- Hinges the left elevon of a drone to its wing, and closes the gap between them.
- Datum: the hinge line on the upper surface; s outward from its inner end, p aft.
- Elevon: s = 2 to 614 at the hinge, 54 from front to rear, foam. Towards the rear both ends slant outward, the inner one by 19 degrees and the outer one by 15.
- Wing: its upper face is in line with the elevon's, and flat for 40 ahead of the hinge. The gap is 1 wide.
- A tube lies in an open groove in the elevon, 6.1 wide at p = 11, from s = 20 to 600. It must be covered.
- A control horn, 2 thick, stands up at s = 260, from p = 6 to 26.
- Movement: 25 degrees each way, all flight long.
- Air load on the elevon: about 8 N in cruise.
- Rain, snow, -20 to 40 C; 200 a year.

A strip of bonded fabric is hinge and seal in one, has no play and needs no pins in the foam. It is 0.3 mm thick, so it bends easily through 25 degrees and hardly disturbs the air.

The strip runs nearly the whole length of the elevon, ending 1 mm short at the inner end and 1.5 mm at the outer so that it can't overhang. The outer end slants by 15 degrees like the elevon's; at 19, like the inner one, it would come within 0.4 mm of the elevon's end at the rear edge. It reaches 19 mm onto the wing and 15 mm onto the elevon. The 15 mm also covers the tube's groove, which ends at p = 14. Beside the groove, that leaves some 5,000 mm² of bond on the elevon for 8 N.

Tabs 24 mm wide carry the bond further in: nine reach another 13 mm over the elevon, and six another 8 mm over the wing. A notch 4 mm wide, open to the rear from p = 4, clears the horn. It leaves the tube's groove open for 1 mm on each side of the horn, so the glue that holds the horn also fills the groove there, flush with the foam. Laser cutting makes outline, tabs and notch in one pass.

CAD program (CadQuery, mm):

```python
"""Left hinge tape."""

import math
import cadquery as cq

PLY = 3
TIP_X = 759  # joint between wing and winglet
HINGE_X = 172
HINGE_SWEEP = 19
ELEVON_END_GAP = 3
ELEVON_END_RAKE = 4  # the elevon's outer end slants this much less than the line of flight
ELEVON_X = (174, TIP_X - PLY - ELEVON_END_GAP)
TAPE_T, TAPE_FRONT, TAPE_REAR, TAB_L, TAB_W = 0.3, 19, 15, (13, 8), 24
TABS = {-1: ((43, 120, 243, 334, 362, 390, 425, 455, 526), (83, 162, 292, 365, 490, 567)),  # left wing: on the elevon, on the wing
        1: ((38, 120, 243, 329, 451, 531), (78, 161, 288, 361, 495, 574))}
LINK_S = 260
HORN_T = 2
HORN_FOOT = (6, 26)


def cos(degrees):
    return math.cos(math.radians(degrees))


def tan(degrees):
    return math.tan(math.radians(degrees))


def handed(part, side):
    """The right-hand part, or its mirror image for the left."""
    return part if side > 0 else part.mirror("YZ")


def along_hinge(x, p=0, rake=0):
    """How far along the hinge the line of flight at x lies, p behind the hinge; rake turns the line about the hinge."""
    return (x - HINGE_X) / cos(HINGE_SWEEP) + p * tan(HINGE_SWEEP - rake)


side = -1

inner, outer = ELEVON_X[0] + 1, ELEVON_X[1] - 1.5
outline = [(along_hinge(x, p, rake), p) for x, p, rake in ((inner, -TAPE_FRONT, 0), (outer, -TAPE_FRONT, ELEVON_END_RAKE), (outer, TAPE_REAR, ELEVON_END_RAKE), (inner, TAPE_REAR, 0))]
tape = cq.Workplane("XY").polyline(outline).close().extrude(TAPE_T)

for tabs, edge, length in zip(TABS[side], (TAPE_REAR, -TAPE_FRONT), TAB_L):
    tape = tape.union(
        cq.Workplane("XY")
        .pushPoints([(s, edge) for s in tabs])
        .rect(TAB_W, 2 * length)
        .extrude(TAPE_T)
    )

# the horn's glue fills the tube's groove here
slot = (
    cq.Workplane("XY")
    .center(LINK_S, TAPE_REAR)
    .rect(HORN_T + 2, 2 * (TAPE_REAR - HORN_FOOT[0] + 2))
    .extrude(TAPE_T)
    .edges("|Z")
    .fillet(1)
)
tape = tape.cut(slot)

result = handed(tape, side)
```
